Your part is the lower half of a sealed radio module in a car remote key. It holds the coin cell and carries the board. From the key's nose (x, rear negative), centreline (y) and back (z), in mm:

- Outline corners, mirrored in y: (-8.8, 4.2), (-12, 7.1), (-20.2, 7.1), (-23.5, 15.3), (-32.5, 14.1), (-40.4, 6.8).
- It rests on the cover at z = 1.4. A rubber seal presses its wall's top at z = 6.1.
- CR1620 cell, Ø16 x 2, centre (-28.7, 0), base z = 2.6. A spring contact pushes it forward.
- Board: underside z = 5.3, holes Ø1.4 at (-12.5, 0) and (-32.8, -8.2). Free contacts hang 2.8 below it, within x -38 to -32, y -1.5 to 7, and x -31 to -18.5, y 0.9 to 3.5.
- Lid clips, 5.2 wide and 1.1 thick, at (-15.9, ±7.1) and (-36.2, ±10.7). Their 2.8 wide windows end at z = 2.6. They hang from the lid's lugs, whose undersides lie at z = 8.7.

Switch presses reach 12 N. A hard thumb puts up to 30 N on a button, which then lands on the lid.

The cell's pocket and the clips shape this tray. It is ABS, injection moulded, with a 1.0 mm floor and 1.1 mm walls.

The pocket is 16.3 mm across and widens upward by 4° a side, so the cell drops in. Its centre lies 0.15 mm behind the cell's, because the contact pushes the cell against the front wall. The wall is cut away where the two contacts hang.

The pocket's wall, a rib on the centreline and two Ø2.2 posts carry the board against switch presses. Pins of Ø1.2 rise 2.4 mm from the posts, so they find the board before a contact touches the cell, at 2.8 - 0.7 = 2.1 mm.

Each clip snaps over a barb 2 mm wide and 0.55 proud. Posts 5.4 mm apart lead the clip in and centre the seal; they end at z = 8.5, 0.2 mm under the lid's lugs, and stop the lid there under a hard press. The two posts at one clip, 0.78 x 0.98 mm at their tips, bear 30 N at 30 / (2 x 0.78 x 0.98) = 20 MPa, about half of what ABS stands. The mould parts at z = 2.8, under the barbs, and so needs no slides.

The model, in build123d:

```python
"""Module tray."""

from math import atan2, degrees, radians, tan
from build123d import *

PLAY = 0.1
DRAFT = 0.6
INSIDE_R = 0.25
FLOOR_Z = 1.4
MODULE = [(-8.8, 4.2, 2.5), (-12, 7.1, 2.5), (-20.2, 7.1, 1.2), (-23.5, 15.3, 3), (-32.5, 14.1, 3), (-40.4, 6.8, 2.5)], [0] * 7
CASE_WALL = 1
TRAY_WALL = 1.1
CASE_CHAMFER = 0.4
LID_Z = 8.7
CLIP_SIDES = [(1, 0.47), (4, 0.47)]  # which side of the outline, and how far along it
CLIP_W = 5.2
CLIP_T = 1.1
CLIP_LEAD = 0.3
CATCH_Z = 2.8
BARB_W = 2
BARB = 0.55
BARB_H = 1.6
GUIDE_W, GUIDE_TOP = 1.2, LID_Z - 2 * PLAY  # posts lead the clips, centre the seal and seat the lid under a hard press
BOARD_Z = 5.3
BOARD_T = 0.8
TRAY_Z, BOARD_TOP = FLOOR_Z + CASE_WALL, BOARD_Z + BOARD_T
PINS = [(-12.5, 0), (-32.8, -8.2)]
PIN_D = 1.2
PIN_H = 2.4
POST_D = 2.2
POCKET_D, POCKET_OUTER_D, POCKET_LEAD = 16.3, 18.7, 4  # the cell drops into this pocket
CELL_X = -28.7
CELL_Z = 2.6
CELL_D = 16
POCKET_X = CELL_X - (POCKET_D - CELL_D) / 2
LEAF_X = -22.2
LEAF_Y = 2.2
GAPS = [(-35.1, 3.7, 6.4, 11), (LEAF_X, LEAF_Y, 8, 3.3)]  # in the pocket's wall, for the contacts: x, y, length, width
ON_BASE, ON_WALL = (Align.CENTER, Align.CENTER, Align.MIN), (Align.CENTER, Align.MIN)


def level(z):
    return Plane.XY.offset(z)


def outline(shape, inset=0):
    """A figure with bowed sides and round corners, symmetric about the x axis, the key's centreline."""
    half, bows = shape
    ring, corners = half + [(x, -y, r) for x, y, r in half[::-1]], []
    for k, (x, y, r) in enumerate(ring):
        at = Vector(x, y)
        come, go = (at - Vector(ring[k - 1][:2])).normalized(), (Vector(ring[(k + 1) % len(ring)][:2]) - at).normalized()
        inward = (come + go).rotate(Axis.Z, 90) / (1 + come.dot(go))
        corners.append((at + inward * inset, r - inset if come.cross(go).Z > 0 else r + inset))
    with BuildSketch() as figure:
        with BuildLine():
            for (a, _), (b, _), bow in zip(corners[-1:] + corners, corners, bows + bows[-2:0:-1]):
                SagittaArc(a, b, -bow) if bow else Line(a, b)
        make_face()
        for at, r in corners:
            fillet(figure.vertices().sort_by_distance(at)[0], r)
    return figure.sketch


def lofted(*sections):
    """A solid through sections given as (height, outline, inset)."""
    with BuildPart() as body:
        for z, shape, inset in sections:
            with BuildSketch(level(z)):
                add(outline(shape, inset))
        loft(ruled=True)
    return body.part


def rounded(room, end, radius=INSIDE_R):
    """A room with the edges of its floor (end 0) or roof (end -1) rounded."""
    return room.fillet(radius, room.faces().sort_by(Axis.Z)[end].edges())


def module_prism(z0, z1, inset=0, draft=DRAFT):
    """The module's outline, drawn from z0 to z1 with draft."""
    return lofted((z0, MODULE, inset), (z1, MODULE, inset + abs(z1 - z0) * tan(radians(draft))))


def clip_places(z):
    """Where the four clips lie on the module's wall, each with its y axis pointing outward."""
    places = []
    for k, along in CLIP_SIDES:
        a, b = (Vector(corner[:2]) for corner in MODULE[0][k:k + 2])
        at, turn = a + (b - a) * along, degrees(atan2(a.Y - b.Y, a.X - b.X))
        places += [Location((at.X, at.Y, z), turn), Location((at.X, -at.Y, z), 180 - turn)]
    return places


def catch():
    """A barb between two guide posts."""
    with BuildPart() as body:
        for inner, top in (-CASE_WALL / 2, BOARD_TOP), (PLAY, GUIDE_TOP):
            with BuildSketch(level(CATCH_Z)):
                with Locations((0, inner)):
                    with GridLocations(CLIP_W + 2 * PLAY + GUIDE_W, 0, 2, 1):
                        Rectangle(GUIDE_W, PLAY + CLIP_T - inner, align=ON_WALL)
            extrude(amount=top - CATCH_Z, taper=DRAFT)
        chamfer(body.edges().group_by(Axis.Z)[-1].filter_by(Axis.Y).sort_by(Axis.X)[1:3], CLIP_LEAD)
        with BuildSketch(Plane.YZ):
            with Locations((0, CATCH_Z)):
                Polygon((-PLAY, 0), (BARB, 0), (BARB, 3 * PLAY), (-PLAY, BARB_H), align=None)
        extrude(amount=BARB_W / 2, both=True)
    return body.part


with BuildPart() as tray:
    add([module_prism(CATCH_Z, z) for z in (FLOOR_Z, BOARD_TOP)])
    chamfer(tray.faces().sort_by(Axis.Z)[0].edges(), CASE_CHAMFER)
    with Locations(*clip_places(0)):
        add(catch())
    add(rounded(module_prism(BOARD_TOP, TRAY_Z, TRAY_WALL), 0), mode=Mode.SUBTRACT)
    with BuildSketch(level(TRAY_Z)):  # the cell's pocket, a rib and two posts carry the board under its switches
        Rectangle(-2 * MODULE[0][-1][0], TRAY_WALL)
        add(outline(MODULE, TRAY_WALL / 2), mode=Mode.INTERSECT)
        with Locations((POCKET_X, 0)):
            Circle(POCKET_OUTER_D / 2)
        for x, y, length, width in GAPS:
            with Locations((x, y)):
                Rectangle(length, width, mode=Mode.SUBTRACT)
        with Locations(*PINS):
            Circle(POST_D / 2)
    extrude(amount=BOARD_Z - TRAY_Z)
    with BuildSketch(level(CELL_Z)):
        with Locations((POCKET_X, 0)):
            Circle(POCKET_D / 2)
    extrude(amount=BOARD_Z - CELL_Z, taper=-POCKET_LEAD, mode=Mode.SUBTRACT)
    with Locations(*[(x, y, BOARD_Z) for x, y in PINS]):  # they find the board before its contacts touch the cell
        Cylinder(PIN_D / 2, PIN_H, align=ON_BASE)
    chamfer(tray.edges().filter_by(GeomType.CIRCLE).group_by(Axis.Z)[-1], INSIDE_R)

result = tray.part
```
